One part locks four drawers from behind when a key is turned. Datum: the lock rod's axis at the front face of the guide; x across, y rearward, z up.

- Guide: a channel with inner faces at x = ±28.5 and y = 1.5, closed behind at y = 31.3. Its front has four slots, 3 wide at x = −19, each 30.8 high, with lower ends at z = −102, −214, −326 and −438.
- Each drawer has a 2 mm catch with a hole, 7 (x) by 12 (y), centred at x = −19, y = −15. Undersides are at z = −70, −182, −294 and −406.
- The rod ends in a 6 mm crank pin, 7.4 mm off axis, at y = 20 to 29. It points down when unlocked and up after half a turn.

Unlocked, the drawers must pass freely. Locked, one may be pulled forward with 300 N. Dry interior, 1,000 a year.

Half a turn of the crank lifts the part 14.8 mm. Each hook rests 3 mm below its catch, so it rises 11.8 mm past the underside, through the hole.

I fold it as a Z from 2 mm DC01, laser cut and zinc plated, because a thin coat keeps the 0.5 mm of play in the guide. The front leg lies in line with the slots and has the four hooks cut in one piece with it. The web takes the crank, and the rear leg steadies the bar against the back.

A hook is 27 mm high, so it enters its 30.8 mm slot from behind. Its arm is 12 mm high and its prong 7 mm wide, with a pointed top to find the hole. At 300 N the prong sees 300 × 4.2 / 16.3 = 77 MPa.

The cross slot is 6.4 mm high and 24 long, which lets the pin swing 7.4 mm to either side.

The model, in FreeCAD:

```python
"""Lock bar. A Z that runs in the guide, with a hook for each drawer and a cross slot for the crank.

The axes run as in the brief, but its datum lies at (0, 587.5, 1026) here.
"""

import FreeCAD as App
import Part
from FreeCAD import Vector
from math import cos, radians, sin

THIN = 1.0
COVER = 1.2
SKIN = 1.5
STOUT = 2.0
DEPTH = 620
RAIL = 1002
DECK = 1050
REAR = DEPTH - COVER
STIFFENER_H = 14
DRAWER_H = 105
TRAY_H = 53
DRAWER_GAP = 7
FLOOR_UP = THIN + STIFFENER_H  # the front hangs this far below the floor
TRAY_TOP = 996
HEIGHTS = [TRAY_H, DRAWER_H, DRAWER_H, DRAWER_H]
TOPS = [TRAY_TOP - sum(HEIGHTS[:i]) - i * DRAWER_GAP for i in range(4)]
LOCK_Z = (RAIL + DECK) / 2
ROD_WIRE = 6
ROD_BEND = 9
CRANK_ANGLE = 30
CRANK_WEB = 10
CRANK = 2 * ROD_BEND * (1 - cos(radians(CRANK_ANGLE))) + CRANK_WEB * sin(radians(CRANK_ANGLE))
GUIDE_HALF = 30
GUIDE_FACE = 587.5
BAR_WEB, BAR_PLAY, HOOK_X, HOOK_Y, HOOK_W, HOOK_ARM, HOOK_RISE, HOOK_CLEAR = 609, 0.5, -19, 572.5, 7, 12, 15, 3

HOOK_FEET = [top - height + FLOOR_UP - STOUT - HOOK_CLEAR - HOOK_RISE - HOOK_ARM for top, height in zip(TOPS, HEIGHTS)]

left, right, front = HOOK_X - STOUT / 2, GUIDE_HALF - SKIN - STOUT - BAR_PLAY, GUIDE_FACE + SKIN + BAR_PLAY
low, high, tip = HOOK_FEET[-1] - 10, LOCK_Z - CRANK + 10, HOOK_Y - HOOK_W / 2
middle = (low + high) / 2


def upright(shape, x, y):
    """Selects the upright edge at a corner of the section."""
    corner = Vector(x, y, middle)
    return min(shape.Edges, key=lambda edge: edge.CenterOfMass.distanceToPoint(corner))


def prism(points, direction):
    """Extrudes the closed polygon through the points."""
    return Part.Face(Part.makePolygon(points + points[:1])).extrude(direction)


# folded Z section, with the bends rounded inside and outside
section = [
    (left + STOUT, front), (left + STOUT, BAR_WEB), (right + STOUT, BAR_WEB), (right + STOUT, REAR - BAR_PLAY),
    (right, REAR - BAR_PLAY), (right, BAR_WEB + STOUT), (left, BAR_WEB + STOUT), (left, front),
]
part = prism([Vector(x, y, low) for x, y in section], Vector(0, 0, high - low))
part = part.makeFillet(STOUT, [upright(part, left + STOUT, BAR_WEB), upright(part, right, BAR_WEB + STOUT)])
part = part.makeFillet(2 * STOUT, [upright(part, left, BAR_WEB + STOUT), upright(part, right + STOUT, BAR_WEB)])

# a hook for each drawer
profile = [
    (front, 0), (front, HOOK_ARM), (tip + HOOK_W, HOOK_ARM), (tip + HOOK_W, HOOK_ARM + HOOK_RISE - 4),
    (HOOK_Y + 1, HOOK_ARM + HOOK_RISE), (HOOK_Y - 1, HOOK_ARM + HOOK_RISE), (tip, HOOK_ARM + HOOK_RISE - 4), (tip, 4), (tip + 4, 0),
]
for foot in HOOK_FEET:
    hook = prism([Vector(left, y, foot + z) for y, z in profile], Vector(STOUT, 0, 0))
    part = part.fuse(hook)
part = part.removeSplitter()

# cross slot for the crank
reach, radius = (2 * CRANK + 3) / 2, (ROD_WIRE + 0.4) / 2
slot_z = LOCK_Z - CRANK
a = Vector(-reach, BAR_WEB, slot_z - radius)
b = Vector(reach, BAR_WEB, slot_z - radius)
c = Vector(reach, BAR_WEB, slot_z + radius)
d = Vector(-reach, BAR_WEB, slot_z + radius)
outline = Part.Wire([
    Part.LineSegment(a, b).toShape(),
    Part.Arc(b, Vector(reach + radius, BAR_WEB, slot_z), c).toShape(),
    Part.LineSegment(c, d).toShape(),
    Part.Arc(d, Vector(-reach - radius, BAR_WEB, slot_z), a).toShape(),
])
slot = Part.Face(outline).extrude(Vector(0, STOUT, 0))

result = part.cut(slot)
Part.show(result)
```
